- Spindle of a small stepper motor. It carries air from a hose collar above to a sprung nozzle holder below. Heights are from the motor's mounting face.
- Bearings of 5 mm bore and 4 mm width at -0.5 and 33 mm. The lower one takes 30 N of thrust.
- Rotor core with a magnet: 7.5 to 30 mm, bore 5.5 mm with a flat 2.55 mm from the axis, fitted from above. A 3 mm spacer follows.
- Collar: 5 mm socket, stops on the shaft's end at 46.5 mm, O-ring at 45 mm. Its two M2.5 set screws bear at 42.3 mm, 90 degrees apart, one in line with the core's flat.
- Holder: 3.49 mm plunger, 14 mm long, entering from the lower end at -34.6 mm and moving up 1.5 mm. It must run without shake. Above it sits a spring, 3.1 mm across and 7 mm long.
- A 1 mm pin at -22.6 mm crosses the shaft, turns the holder and stops it.
- Torque 0.04 N m. The nozzle's bore is 1 mm.
- 400 a year.

Steel that conducts the magnet's field would short the rotor, so I use stainless 303. Hard-drawn tube already has the 2 mm bore, four times the nozzle's area, which saves drilling 81 mm deep.

The shaft is turned, then its outside and the plunger's guide are ground true to each other. A 6.4 mm shoulder, 4 mm long, separates the lower bearing from the rotor core; undercuts on both sides let the wheel run out. The journals are 5.005 mm and the ends 4.97 mm, so each bearing slides freely until it reaches its seat. The core's seat, 5.48 mm with a flat, leaves 0.02 mm for a bond and ends 0.5 mm inside the core, so the spacer bears on the core itself.

The guide is 3.5 mm wide and 17 mm deep, enough for the plunger and its travel. A 3.3 mm bore goes on to 21 mm as room for the spring. The pin's hole is 0.99 mm, a press fit. Two shallow flats near the top take the set screws.

The model, in OpenSCAD:

```openscad
// Hollow shaft. Hard-drawn tube, non-magnetic so that it doesn't short the rotor's magnet. Origin at the height of the motor's mounting face.

$fn = 96;

eps = 0.01;
FIT = 0.03;  // clearance of pilots and sliding fits, taken off the shaft
BOND_GAP = 0.02;  // play of a seat that is filled with retaining compound
SMALL_LEAD_IN = 0.2;
FRONT_CAP_H = 6;
STACK_L = 25.5;
// the D-shaped bore passes freely over the rear bearing's seat
CUP_L = 11;
CUP_GAP = 0.5;
CORE_BORE = 5.5;
CORE_FLAT_R = 2.55;
BEARING_W = 4;
// on the shaft: the core stops on one side of it, the front bearing on the other
SHOULDER_D = 6.4;
SHOULDER_L = 4;
SPACER_L = 3;
ROTOR_Z = FRONT_CAP_H + STACK_L / 2;
CORE_L = 2 * CUP_L + CUP_GAP;
CORE_Z = ROTOR_Z - CORE_L / 2;
SHOULDER_Z = CORE_Z - SHOULDER_L;
FRONT_BEARING_Z = SHOULDER_Z - BEARING_W;
REAR_BEARING_Z = CORE_Z + CORE_L + SPACER_L;
SHAFT_D = 5;
AIR_BORE = 2;
SHAFT_FOOT_Z = -34.6;
SHAFT_TOP_Z = 46.5;
NOSE_L = 0.6;  // the top has a slender lead-in for the collar's O-ring
// k5, under the bearings, each entered over a taper
JOURNAL_D = SHAFT_D + 0.005;
JOURNAL_RUN_IN = 0.5;
JOURNAL_Z = [FRONT_BEARING_Z, REAR_BEARING_Z + BEARING_W];
CORE_SEAT_D = CORE_BORE - BOND_GAP;
CORE_SEAT_TOP_Z = CORE_Z + CORE_L - 0.5;  // ends inside the core, so that the spacer bears on the cup
// the grinding wheel runs out on both sides of the shoulder
UNDERCUT_W = 0.8;
UNDERCUT_D = 4.8;
// for the collar's set screws
FLAT_DEPTH = 0.2;
FLAT_W = 3;
PLUNGER_D = 3.5;
PLUNGER_L = 14;
PLUNGER_TOP_Z = SHAFT_FOOT_Z + PLUNGER_L;
GUIDE_BORE_L = 17;
SPRING_ROOM_D = 3.3;
SPRING_FITTED = 7;
// turns the holder and stops it both ways, in a slot through the holder's plunger
KEY_PIN_D = 1;
KEY_PIN_PRESS = 0.01;
KEY_PIN_Z = PLUNGER_TOP_Z - 2;
SET_SCREW_Z = 42.3;
SET_SCREW_ANGLES = [180, 90];  // the first is in line with the core's flat

SHAFT_END_D = SHAFT_D - FIT;
SHAFT_FRONT = [
    [SHAFT_END_D - 2 * SMALL_LEAD_IN, SHAFT_FOOT_Z],
    [SHAFT_END_D, SHAFT_FOOT_Z + SMALL_LEAD_IN],
    [SHAFT_END_D, JOURNAL_Z[0] - JOURNAL_RUN_IN],
    [JOURNAL_D, JOURNAL_Z[0]],
    [JOURNAL_D, SHOULDER_Z]
];
SHAFT_REAR = [
    [CORE_SEAT_D, CORE_Z],
    [CORE_SEAT_D, CORE_SEAT_TOP_Z - NOSE_L],
    [JOURNAL_D, CORE_SEAT_TOP_Z],
    [JOURNAL_D, JOURNAL_Z[1]],
    [SHAFT_END_D, JOURNAL_Z[1] + JOURNAL_RUN_IN],
    [SHAFT_END_D, SHAFT_TOP_Z - NOSE_L],
    [SHAFT_END_D - 2 * SMALL_LEAD_IN, SHAFT_TOP_Z]
];
// the air bore, the room for the holder's spring, and the holder's guide, from the top down
SHAFT_BORES = [
    [AIR_BORE, SHAFT_TOP_Z],
    [AIR_BORE, PLUNGER_TOP_Z + SPRING_FITTED],
    [SPRING_ROOM_D, PLUNGER_TOP_Z + SPRING_FITTED],
    [SPRING_ROOM_D, SHAFT_FOOT_Z + GUIDE_BORE_L],
    [PLUNGER_D, SHAFT_FOOT_Z + GUIDE_BORE_L],
    [PLUNGER_D, SHAFT_FOOT_Z + SMALL_LEAD_IN],
    [PLUNGER_D + 2 * SMALL_LEAD_IN, SHAFT_FOOT_Z]
];

// The half section of a round piece, from [diameter, z] corners.
module half_section(points) {
    polygon([for (p = points) [p[0] / 2, p[1]]]);
}

// Cutter for a flat at that radius, centred on z.
module flat(angle, radius, z, length) {
    rotate([0, 0, angle])
        translate([radius, -SHAFT_D / 2, z - length / 2])
            cube([1, SHAFT_D, length]);
}

difference() {
    rotate_extrude()
        difference() {
            half_section(concat(
                SHAFT_FRONT,
                [[SHOULDER_D, SHOULDER_Z], [SHOULDER_D, CORE_Z]],
                SHAFT_REAR,
                SHAFT_BORES
            ));
            for (z = [SHOULDER_Z - UNDERCUT_W, CORE_Z])
                translate([UNDERCUT_D / 2, z])
                    square([1, UNDERCUT_W]);
        }

    // flats for the rotor core and for the collar's set screws
    flat(SET_SCREW_ANGLES[0], CORE_FLAT_R - BOND_GAP, ROTOR_Z, CORE_L);
    for (angle = SET_SCREW_ANGLES)
        flat(angle, SHAFT_D / 2 - FLAT_DEPTH, SET_SCREW_Z, FLAT_W);

    // the hole for the holder's pin
    translate([0, 0, KEY_PIN_Z])
        rotate([0, 90, 0])
            cylinder(h = SHAFT_D + 2 * eps, d = KEY_PIN_D - KEY_PIN_PRESS, center = true);
}
```
